To cool a motor that runs both ways, air has to be thrown outward by the rotor itself. Zero is the rear face of the plate of the rotor's end insulator, rearward positive.

- Insulator: 22.6 mm diameter, with five slot mouths 1.8 mm wide at its rim, open forward for more than 3 mm. The fan is fixed here; glue is allowed.
- Coil ends fill radius 9.5 mm up to 5 mm. The fan goes on over them after winding.
- Magnets: 23.8 mm inside diameter, up to 1.7 mm.
- Housing: 33.4 mm bore, with two outlet windows from 1.0 to 7.2 mm.
- A fixed plastic skirt begins at 9.3 mm. The brush arms and their terminals, fixed and live, begin at 9.0 mm and stand within the skirt, as far out as 14.7 mm from the axis. The rotor floats 0.2 mm either way.
- Speed up to 6,500 rpm, equal cooling in both directions.
- Around 115 °C in the winding beside it.
- 500,000 a year.

Equal flow both ways rules out curved blades. Ten straight radial blades, 4 mm long and 4 mm high, stand on a thin disc, all moulded at once in PA6-GF30.

The ring's 20.6 mm bore passes over the coil ends, 19 mm across. A neck 22.6 mm in diameter runs through the magnets with about 0.55 mm of air. It lifts the disc to 2.6 mm, which is 0.9 mm behind the magnets, so the disc can spread to 29 mm. That leaves 2.2 mm to the housing.

The blades reach from 3.6 to 7.6 mm, beside the outlet windows. They end 1.4 mm before the brush arms and terminals and 1.7 mm before the skirt, more than the float needs.

Five pegs, 1.65 mm wide and 3 mm long, stand in the slot mouths. They carry the torque, so the glue only has to keep the fan from sliding off. Their tips are chamfered to find the slots, and the blades have 1° of draft.

The part in CadQuery (millimetres):

```python
"""Fan. A radial impeller whose pegs stand in the mouths of the slots."""

from math import radians, tan
import cadquery as cq

LEAD_IN = 0.3
SLOTS = 5
SLOT_MOUTH = 2
INSULATOR_D = 22.6
LINER_MOUTH = SLOT_MOUTH - 0.2  # keeps the wire off the tooth tips as it is wound in
DRAFT = 1
FAN_D = 29
FAN_BORE = 20.6
FAN_NECK_L = 2.6
FAN_T = 1
BLADES = 10
BLADE_H = 4
BLADE_L = 4
PEG_W, PEG_T, PEG_L = LINER_MOUTH - 0.15, 0.9, 3


def lean(height, draft=DRAFT):
    """What a drafted wall gives way over its height."""
    return height * tan(radians(draft))


top = FAN_NECK_L + FAN_T
section = [(FAN_BORE / 2, 0), (INSULATOR_D / 2, 0), (INSULATOR_D / 2 + lean(FAN_NECK_L), FAN_NECK_L),
           (FAN_D / 2, FAN_NECK_L), (FAN_D / 2, top), (FAN_BORE / 2 - lean(top), top)]
fan = (
    cq.Workplane("XZ")
    .polyline(section)
    .close()
    .revolve(360, (0, 0, 0), (0, 1, 0))
    # the corner between neck and disc
    .edges(cq.selectors.RadiusNthSelector(3))
    .fillet(LEAD_IN)
)
blades = (
    cq.Workplane("XY")
    .workplane(offset=top)
    .polarArray((FAN_D + FAN_BORE) / 4, 0, 360, BLADES)
    .rect(BLADE_L, FAN_T)
    .extrude(BLADE_H, taper=DRAFT)
)
pegs = (
    cq.Workplane("XY")
    .polarArray((INSULATOR_D + FAN_BORE) / 4, 0, 360, SLOTS)
    .rect(PEG_T, PEG_W)
    .extrude(-PEG_L)
)

result = (
    fan.union(blades)
    .union(pegs)
    .faces("<Z")
    .edges(cq.selectors.LengthNthSelector(0))
    .chamfer(LEAD_IN)
)
```
